- Cushions the end stops of a robot's shoulder and elbow, two at each joint. One kind should serve both; 16,000 a year.
- Each is glued to a flat wall and is struck by a steel screw head, Ø13 and 8 high.
- Shoulder: head 82.5 from the axis, wall 18 long and 11 high. The gap between wall and head is 7.0 mm at the end of the working range and 3 mm at the stop angle.
- Elbow: head 47 from the axis, wall 17 long and 6 high, in a space 8.9 high. The gap is 5.4 mm at the end of the range and 2 mm at the stop angle.
- The pad must not be touched within the working range.
- Full motor torque presses with 530 N at the shoulder and 700 N at the elbow.

The elbow sets the thickness. A pad must be thinner than its 5.4 mm gap at the end of the range, yet as thick as possible to take up energy. I choose 5 mm, which leaves 0.4 mm there and 2 mm at the shoulder. Ordinary 5 mm sheet may be 0.5 mm over, and the elbow's pads would then be touched within the working range. So the sheet is to be ordered at 5.2 mm at most and measured before it is cut, which leaves 0.2 mm for the glue and the wall's place. By the stop angle it is squeezed to 2 mm at the elbow and 3 mm at the shoulder.

At 14 mm long it fits the 17 mm wall. At 7 mm high it overhangs the 6 mm wall by about 1 mm and still fits the 8.9 mm space. The shoulder wall has room to spare, so one size does for all four.

It is a plain rectangle with 1 mm corners, cut from NBR sheet on a steel-rule die. Even spread over the whole pad, 700 N makes 700 / 98 = 7 MPa, and the round head presses on less of it, which is hard on rubber. Whether it holds the arm at the stop angle is to be tested.

The model, in build123d:

```python
"""Stop pad."""

import functools
import math
from build123d import *

PITCH = {2.5: 0.45, 3: 0.5, 4: 0.7, 5: 0.8, 8: 1.25}


def polar(r, angle, about=(0, 0)):
    return (about[0] + r * math.cos(math.radians(angle)), about[1] + r * math.sin(math.radians(angle)))


def heading(a, b):
    return math.degrees(math.atan2(b[1] - a[1], b[0] - a[0]))


def outline(discs, inset=0.0, z=0.0):
    """The face inside a string drawn counter-clockwise round discs (x, y, r); a negative r is a hollow corner."""
    discs = [(x, y, r - inset) for x, y, r in discs]
    normals = [heading(a, b) - math.degrees(math.acos((a[2] - b[2]) / math.dist(a[:2], b[:2]))) for a, b in zip(discs, discs[1:] + discs[:1])]
    edges = []
    for k, disc in enumerate(discs):
        start, end, after = normals[k - 1], normals[k], discs[(k + 1) % len(discs)]
        sweep = (end - start) % 360 if disc[2] > 0 else -((start - end) % 360)
        edges.append(Edge.make_three_point_arc(*[(*polar(disc[2], start + sweep * f, disc), z) for f in (0, 0.5, 1)]))
        edges.append(Edge.make_line((*polar(disc[2], end, disc), z), (*polar(after[2], end, after), z)))
    return Face(Wire(edges))


def polygon(points, plane=Plane.XY):
    return Face(Wire.make_polygon([plane.from_local_coords(p) for p in points]))


def rounded(points):
    """A polygon whose corners (x, y, r) have that radius."""
    face = polygon([p[:2] for p in points])
    for x, y, r in [p for p in points if len(p) > 2]:
        face = face.fillet_2d(r, [face.vertices().sort_by_distance((x, y, 0))[0]])
    return face if face.normal_at().Z > 0 else -face


def brick(x0, x1, y0, y1, z0, z1):
    return Solid.make_box(x1 - x0, y1 - y0, z1 - z0, Plane((x0, y0, z0)))


PAD_THICK = 5
K_FACTOR = 0.38


def allowance(t, angle=90):
    """Length of a bend in the flat; the inside radius is one thickness."""
    return math.radians(abs(angle)) * t * (1 + K_FACTOR)


def fold(flat, t, base, bends):
    """Folds a flat along bends (from, to, angle), outermost first; what moves lies to the left of from-to."""
    solid = Solid.extrude(flat, (0, 0, t))
    for a, b, angle in bends:
        frame = Plane((*a, 0), x_dir=(b[0] - a[0], b[1] - a[1], 0)).location
        long, half = math.dist(a, b), allowance(t, angle) / 2
        zone = brick(0, long, -half, half, 0, t).moved(frame)
        parts = sorted(solid.cut(brick(-0.05, long + 0.05, -half, half, -0.1, t + 0.1).moved(frame)).solids(), key=lambda s: s.distance_to((*base, t / 2)))
        hinge = Axis((0, -half, 2 * t if angle > 0 else -t), (1, 0, 0))
        root = (solid & zone).moved(frame.inverse()).faces().sort_by(Axis.Y)[0]
        knee = Solid.revolve(root, abs(angle), hinge if angle > 0 else hinge.reverse()).moved(frame)
        flaps = [p.moved(frame.inverse()).translate((0, -2 * half, 0)).rotate(hinge, angle).moved(frame) for p in parts[1:]]
        solid = parts[0].fuse(knee, *flaps, tol=1e-4).solid()
    return solid


class Sheet:
    """A flat with round holes (x, y, d), windows, tapped and reamed holes (x, y, size) and bends."""

    def __init__(self, t, corners, holes=(), windows=(), taps=(), bends=(), base=None, reamed=()):
        self.t, self.corners, self.holes, self.windows, self.taps, self.bends = t, corners, list(holes), list(windows), list(taps), list(bends)
        self.base, self.reamed = base, list(reamed)

    def flat(self, tapped=True):
        with BuildSketch() as sketch:
            add(rounded(self.corners))
            for x, y, d in self.holes + (self.taps + self.reamed) * tapped:
                with Locations((x, y)):
                    Circle(d / 2, mode=Mode.SUBTRACT)
            for discs in self.windows:
                add(outline(discs), mode=Mode.SUBTRACT)
        return sketch.sketch.face()


@functools.cache
def make_sheet(sheet):
    with BuildPart() as part:
        add(fold(sheet.flat(), sheet.t, sheet.base, sheet.bends))
    return part.part


def cornered(x0, x1, y0, y1, r):
    return [(x0, y0, r), (x1, y0, r), (x1, y1, r), (x0, y1, r)]


PAD_SIZE = (14, 7)
STOP_PAD = Sheet(PAD_THICK, cornered(-PAD_SIZE[0] / 2, PAD_SIZE[0] / 2, -PAD_SIZE[1] / 2, PAD_SIZE[1] / 2, 1))


def thread(male, d, start, end, pitch=None):
    return {"male": male, "d": d, "pitch": pitch or PITCH[d], "from": list(start), "to": list(end)}


def tapped(size, points, z0, z1):
    return [thread(False, size, (*p, z0), (*p, z1)) for p in points]


result = make_sheet(STOP_PAD)
```
